The deck is the top surface of a tracked teaching robot, where users mount what they like. Positions are (x across, y along) in mm from its middle.

- It rests on two flanges, whose inner edges are at x = ±48.
- M3 screws hold it at x = ±58, y = ±32 and ±62.
- The flanges also have 3.8 mm holes at x = ±53.5, y = ±39 and ±55, for screws of M3 board posts.
- Load: 6 kg, centred.
- Overall size: at least 115 x 135 mm. The tracks' inner edges are at x = ±78, and the tracks stand higher than the flanges.
- It must take a standard servo (body 40.5 x 20, holes on 48 x 10), a 9 g servo (holes 28.5 apart) and boards of many sizes.
- The robot's plugs, up to 13 mm wide and 8 mm thick, must come up through it.
- 2,000 a year.

Everything here is a hole in a flat plate, so the deck is laser cut from 2 mm aluminium 5052-H32 and left flat. The many holes need no tooling, and the pattern can change between batches.

It measures 132 x 150 mm, which covers the flanges and stays 12 mm clear of each track.

The load decides how much may be cut away. Across the middle the openings leave 81 mm of the 150 mm. With 59 N there and a 96 mm span, the stress is 59 x 96 / 4 / 54 mm³ = 26 MPa, far below the alloy's 193 MPa yield.

Boards get 26 holes of 3.2 mm, eight of them over the flange holes, and 14 slots for odd spacings. The standard servo's opening is 41 x 21 mm, and the robot's plugs pass through it when no servo sits there. Its notch for a servo lead breaks into two of the screw holes, which leaves less metal there.

With a standard servo in place, the plugs can still use the 9 g servo's opening of 23 x 13 mm. With both servos fitted, only the 3 mm slots would be left, too narrow for any plug. So the plugs have an opening of their own, 18 x 12 mm, centred at (-14, 33), which passes a 13 x 8 mm plug beside the leads already through. The plate keeps at least 89 mm across that opening, more than the 81 mm at the middle, so the stress above still holds.

The model, in FreeCAD:

```python
"""Deck."""

import FreeCAD as App
import Part
from FreeCAD import Vector

SHEET = 2
M3_CLEAR = 3.4
BOARD_HOLE = 3.2  # for the M3 posts of the buyer's boards
SLOT_W = 3
SIDES = {"left": 1, "right": -1}
DECK_Y = 140
DECK_W, DECK_L, DECK_R = 132, 150, 3
DECK_SCREW_X, DECK_SCREW_Y = 58, (-62, -32, 32, 62)
DECK_EDGE_HOLES = [(53.5, 39), (53.5, 55)]  # they go on through the side plates' flanges
DECK_CORNER_HOLES = [(39.5, 39), (39.5, 55), (34.5, 32), (34.5, 62)]
DECK_HOLES = [(-45, 20.5), (30, 26)]
DECK_SMALL_HOLES, DECK_SMALL_D = [(-27.5, 44), (-15, 45), (15.5, 56.5), (-27.5, 65), (-24.5, 22.5)], 2.5
DECK_CROSS_SLOTS = [(5.5, -50, 81), (5.5, -4, 81), (32, -18.5, 20), (-3.5, 52.5, 29), (-25.5, 70, 41), (25.5, 70, 41)]  # x, y, length
DECK_LONG_SLOTS, DECK_LONG_L = [(-41, -7.5), (-33, -18.5), (-0.5, -18.5), (14.5, -18.5), (18.5, -38.5), (-27.5, 32.5), (-0.5, 32.5), (19, 32.5)], 13
SERVO_Y, SERVO_OPENING, SERVO_HOLES = 11, (41, 21), (48, 10)  # standard servo, 40.5 x 20 with holes on 48 x 10
SERVO_NOTCH = (3, 10)  # for a servo's lead; it runs into the screw holes at that end
MICRO_AT, MICRO_OPENING, MICRO_HOLES, MICRO_D = (-8.5, -37.5), (23, 13), 28.5, 2  # 9 g micro servo
DECK_PLUG_AT, DECK_PLUG_OPENING = (-14, 33), (18, 12)  # the robot's plugs come up here when both servos are fitted


def block(x, y, width, length, radius=0):
    """A block of the sheet's thickness centred on x, y, with rounded corners."""
    box = Part.makeBox(width, length, SHEET, Vector(x - width / 2, y - length / 2, 0))
    if not radius:
        return box
    corners = [e for e in box.Edges if e.BoundBox.ZLength > SHEET / 2]
    return box.makeFillet(radius, corners)


def holes(points, diameter):
    return [Part.makeCylinder(diameter / 2, SHEET, Vector(x, y, 0)) for x, y in points]


def four(x, y):
    """The corners of a 2x by 2y rectangle about the origin."""
    return [(i * x, j * y) for i in (-1, 1) for j in (-1, 1)]


def slot(x, y, length, width=SLOT_W, angle=0):
    """A slot of the given overall length, along x before it is turned."""
    r = width / 2
    a = length / 2 - r
    outline = Part.Wire([
        Part.LineSegment(Vector(-a, -r, 0), Vector(a, -r, 0)).toShape(),
        Part.Arc(Vector(a, -r, 0), Vector(a + r, 0, 0), Vector(a, r, 0)).toShape(),
        Part.LineSegment(Vector(a, r, 0), Vector(-a, r, 0)).toShape(),
        Part.Arc(Vector(-a, r, 0), Vector(-a - r, 0, 0), Vector(-a, -r, 0)).toShape(),
    ])
    solid = Part.Face(outline).extrude(Vector(0, 0, SHEET))
    solid.rotate(Vector(0, 0, 0), Vector(0, 0, 1), angle)
    solid.translate(Vector(x, y, 0))
    return solid


DECK_SCREWS = [(side * DECK_SCREW_X, DECK_Y + y) for side in SIDES.values() for y in DECK_SCREW_Y]

deck = block(0, 0, DECK_W, DECK_L, DECK_R)

cutters = holes([(x, y - DECK_Y) for x, y in DECK_SCREWS], M3_CLEAR)
for x, y in DECK_EDGE_HOLES + DECK_CORNER_HOLES:
    cutters += holes(four(x, y), BOARD_HOLE)
cutters += holes(DECK_HOLES, BOARD_HOLE)
cutters += holes(DECK_SMALL_HOLES, DECK_SMALL_D)
cutters += [slot(x, y, length) for x, y, length in DECK_CROSS_SLOTS]
cutters += [slot(x, y, DECK_LONG_L, angle=90) for x, y in DECK_LONG_SLOTS]
deck = deck.cut(cutters)

# standard servo
deck = deck.cut(block(0, SERVO_Y, *SERVO_OPENING, SHEET / 2))
deck = deck.cut(block(-SERVO_OPENING[0] / 2, SERVO_Y, 2 * SERVO_NOTCH[0], SERVO_NOTCH[1]))
servo_holes = [(x, SERVO_Y + y) for x, y in four(SERVO_HOLES[0] / 2, SERVO_HOLES[1] / 2)]
deck = deck.cut(holes(servo_holes, BOARD_HOLE))

# micro servo and plugs
micro_holes = [(MICRO_AT[0] + i * MICRO_HOLES / 2, MICRO_AT[1]) for i in (-1, 1)]
deck = deck.cut([
    block(*MICRO_AT, *MICRO_OPENING, SHEET / 2),
    *holes(micro_holes, MICRO_D),
    block(*DECK_PLUG_AT, *DECK_PLUG_OPENING, SHEET / 2),
])

result = deck.removeSplitter()
Part.show(result)
```
